This is the part from which a three-arm robot hangs. It is bolted up against a roof beam, and everything that drives the robot is fixed to it.

Measured from the robot's axis, with arms at 0, 120 and 240°:

- Roof beam: 12.7 mm plate; per arm two M12 x 30 bolts from above, 350 mm out and 100 mm to each side. Two 10 mm dowels at (−260, 0) and (260, −100).
- Per arm, a 19 mm upright plate is welded on below, its near face 50 mm beside the arm's plane. It has two tabs, 50 mm long and 14 mm high, centred 175 and 255 mm out.
- Each 72 mm wide arm and its end stop rise through the part from about 300 mm outward.
- A bearing housing of 62 mm passes the centre, with four M6 screws from each face on an 82 mm circle.
- A gear case on top: four M8 at x = −150 and 60, y = ±57; two 6 mm dowels at (−75, ±60).
- An arm's drive reacts with up to 950 N m.

All the interfaces lie in one plane, so the base is a single S235 plate, laser-cut, with threads and dowel holes drilled and then tapped or reamed: the M6 cores, at 5 mm, are too narrow for the laser in 19 mm steel. Steel lets the upright plates be welded straight on.

The plate is 19.05 mm thick. An M12 x 30 bolt through the 12.7 mm beam then finds 17 mm of thread, and no nuts are needed above the arms. The 14 mm tabs end 5 mm below the top face, which leaves a pocket for a plug weld that stays under the mating surface. Their slots have 0.4 mm of play for assembly.

The outline is a hexagon with a 300 mm side across each arm, 435 mm out. From each of these sides an 84 mm notch runs in to radius 290 mm and gives the arm 6 mm on each side. Taken about the plate's centre, 950 N m pulls with 950 / 0.35 = 2.7 kN on an arm's two bolts.

The centre hole is 62.4 mm. The faces that mate are masked when the weldment is powder-coated.

The part in CadQuery (millimetres):

```python
"""Robot base."""

import math

import cadquery as cq

SLAB = 19.05
BASE_FLAT, BASE_HALF, BASE_BOLT, BASE_DOWELS = 435, 150, (350, 100), ((-260, 0), (260, -100))
BASE_NOTCH = (290, 84)
ARM_ANGLES = (0, 120, 240)
SHOULDER_R = 280
SHOULDER_PLATE_Z = 50
TAB_X = (-105, -25)
TAB_L = 50
TAB_PLAY = 0.4
HOUSING_D = 62
HOUSING_PCD = 82
CASE_BOLTS, CASE_DOWELS = [(x, y) for x in (-150, 60) for y in (-57, 57)], [(-75, -60), (-75, 60)]


def arm_pairs(x, half):
    """Points either side of each arm's centre line."""
    points = []
    for angle in ARM_ANGLES:
        c, s = math.cos(math.radians(angle)), math.sin(math.radians(angle))
        points += [(x * c - y * s, x * s + y * c) for y in (-half, half)]
    return points


BASE_OUTLINE = arm_pairs(BASE_FLAT, BASE_HALF)
BASE_SPOTS = arm_pairs(*BASE_BOLT)

base = (
    cq.Workplane("XY")
    .polyline(BASE_OUTLINE)
    .close()
    .extrude(-SLAB)
    .pushPoints([(0, 0)])
    .hole(HOUSING_D + 0.4)
    .pushPoints(BASE_SPOTS)
    .hole(12)
    .pushPoints(CASE_BOLTS)
    .hole(8)
    .polarArray(HOUSING_PCD / 2, 0, 360, 8)
    .hole(6)
    .pushPoints(CASE_DOWELS)
    .hole(6)
    .pushPoints(BASE_DOWELS)
    .hole(10)
)

root, width = BASE_NOTCH
notch = (
    cq.Workplane("XY")
    .center(BASE_FLAT, 0)
    .rect(2 * (BASE_FLAT - root), width)
    .extrude(-SLAB)
    .edges("|Z")
    .fillet(10)
)
tabs = (
    cq.Workplane("XY")
    .pushPoints([(SHOULDER_R + x, SHOULDER_PLATE_Z + SLAB / 2) for x in TAB_X])
    .rect(TAB_L + TAB_PLAY, SLAB + TAB_PLAY)
    .extrude(-SLAB)
)

for angle in ARM_ANGLES:
    for cutter in (notch, tabs):
        base = base.cut(cutter.rotate((0, 0, 0), (0, 0, 1), angle))

result = base
```
